A reception robot dressed as a miner needs a guard over each shoulder, in the style of protective workwear. It moves with the arm as this spreads sideways from 0 to 80 degrees. One design should serve both arms.

Datum: the shoulder's centre; x points outward, z up along the hanging arm.

- The arm's round casing, 86 mm across, runs down from the centre.
- The fixed shoulder barrel is 88 mm across. With the arm at 80 degrees it lies in the part's upper side, 10 degrees inward from z.
- Two lugs on the casing face fore and aft at y = ±46, between x 27 and 42, z -57 and -30. Their screw holes are at x 37, z -36 and -51, for 2.2 mm tapping screws.
- To pass doorways, stay within x = 95.
- It takes knocks and a 50 N push, and must match the white arm. 120 a year.

The guard is a thin shell, shaped by what moves inside it. An 89 mm bore down the arm clears the casing by 1.5 mm. A second bore of 91 mm, tilted 10 degrees, clears the barrel by the same amount when the arm is at 80 degrees, so the cover can reach above the shoulder without striking it.

Outside it is a faceted shield, 120 mm wide and 170 high before it is leaned by 6 degrees and cut level at the top, with edges blended to 9 mm. A hollow round cap of 54 mm finishes it and ends about 81 mm from the centre, inside the 95 allowed.

Two pads inside meet the lugs with 0.1 mm to spare. Two screws on each side, sunk in wells, share a 50 N push level with them at 12.5 N each. At the lower edge, 85 mm below them, the push also turns the cover on its screws, which stand 15 mm apart: 50 × 85 / (2 × 15) adds 142 N, so a screw bears up to 154 N. Over 2.2 mm of screw and the 2.9 mm under its head that is 24 MPa, about half of what PA12 stands. The shape is the same front and back, so turning it half round serves the other arm. With 2.4 mm walls and bores at two angles it suits powder printing in PA12; 120 a year wouldn't repay a mould.

Two places need care to keep the wall thick enough for knocks. Under the blended outside edges, a hollow with sharp edges would leave only 0.9 mm along the lower outer edge, and less at that edge's two ends. The hollow's edges are therefore blended too, to 6.6 mm; that leaves about 2 mm there. The barrel's bore also runs out through the top of the shield, and would pare the middle of its upper rim to a sharp edge. The top is therefore cut off level, 32 mm above the shoulder's centre. That is about 4 mm lower in the middle, where the wall is 2 mm thick.

The model, in CadQuery:

```python
"""Shoulder cover. The faceted shield with its round cap."""

import cadquery as cq

ARM_WALL = 2.4
BARREL_R = 44
CHEEK_R = 43
CHEEK_LUG = 46
COVER_ROWS = [(15, 60, 36, -134, 28, 36), (47, 60, 34, -136, 28, 36), (64, 42, 6, -104, 20, 26)]
COVER_BLEND = 9
COVER_LEAN, COVER_CAP, COVER_SCREWS = 6, (54, -48, 79), [(37, -36), (37, -51)]
COVER_LUG_ZS = (-57, -30)
COVER_TOP = 32  # above it the barrel's bore would pare the rim to a sharp edge
RANGES = {"spread": (0, 80)}
FAR = 500


def both_sides(half):
    return [*half, *[(-x, y) for x, y in reversed(half) if x]]


def octagon(half, top, bottom, across, along):
    return both_sides([(half - across, bottom), (half, bottom + along), (half, top - along), (half - across, top)])


def faceted(sections):
    """A ruled body through (x, corners) sections, the corners in Y and Z."""
    wires = [cq.Wire.makePolygon([cq.Vector(x, y, z) for y, z in corners], close=True) for x, corners in sections]
    return cq.Workplane(obj=cq.Solid.makeLoft(wires, True))


def leaned(body):
    return body.rotate((0, 0, cap_z), (0, 1, cap_z), -COVER_LEAN)


(cap_d, cap_z, cap_x), wall = COVER_CAP, ARM_WALL

outer = faceted([(x, octagon(*rest)) for x, *rest in COVER_ROWS])
outer = outer.edges("not <X").fillet(COVER_BLEND)

room = faceted([
    (x - shift, octagon(half - wall, top - wall, bottom + wall, across - 1, along - 1))
    for (x, half, top, bottom, across, along), shift in zip(COVER_ROWS, (1, 1, wall))
])
room = room.edges("not <X").fillet(COVER_BLEND - wall)  # keeps the wall's thickness under the outside blend

pads = (
    cq.Workplane("XY")
    .box(12, 70 - (CHEEK_LUG + 0.1), COVER_LUG_ZS[1] - COVER_LUG_ZS[0], centered=False)
    .translate((32, CHEEK_LUG + 0.1, COVER_LUG_ZS[0]))
    .mirror("XZ", union=True)
)

face = COVER_ROWS[-1][0]
cap = (
    cq.Workplane("XZ", origin=(0, 0, cap_z))
    .polyline([
        (face - 1, 0),
        (face - 1, cap_d / 2 + 4),
        (face + 1.5, cap_d / 2 + 1),
        (face + 4, cap_d / 2),
        (cap_x, cap_d / 2),
        (cap_x, 0),
    ])
    .close()
    .revolve(360, (0, 0), (1, 0))
    .faces(">X").edges().fillet(4)
)
cap_room = (
    cq.Workplane("YZ", origin=(50, 0, cap_z))
    .circle(cap_d / 2 - wall)
    .extrude(cap_x - 50 - wall)
    .faces(">X").edges().fillet(4 - wall)
)

cheek = cq.Workplane("XY", origin=(0, 0, 10)).circle(CHEEK_R + 1.5).extrude(-200)
barrel = (
    cq.Workplane("XY")
    .circle(BARREL_R + 1.5)
    .extrude(100)
    .rotate((0, 0, 0), (0, 1, 0), RANGES["spread"][1] - 90)
)
above = cq.Workplane("XY", origin=(0, 0, COVER_TOP)).rect(2 * FAR, 2 * FAR).extrude(FAR)

# each screw's hole with the well for its head
seat = (0, CHEEK_LUG + 3, 0)
holes = cq.Workplane("XZ", origin=seat).pushPoints(COVER_SCREWS).circle(2.6 / 2).extrude(4)
wells = cq.Workplane("XZ", origin=seat).pushPoints(COVER_SCREWS).circle(4.8 / 2).extrude(-120)
screws = holes.union(wells).mirror("XZ", union=True)

result = (
    leaned(outer)
    .union(leaned(cap))
    .cut(leaned(room).cut(pads))
    .cut(leaned(cap_room))
    .cut(cheek)
    .cut(barrel)
    .cut(above)
    .cut(screws)
)
```
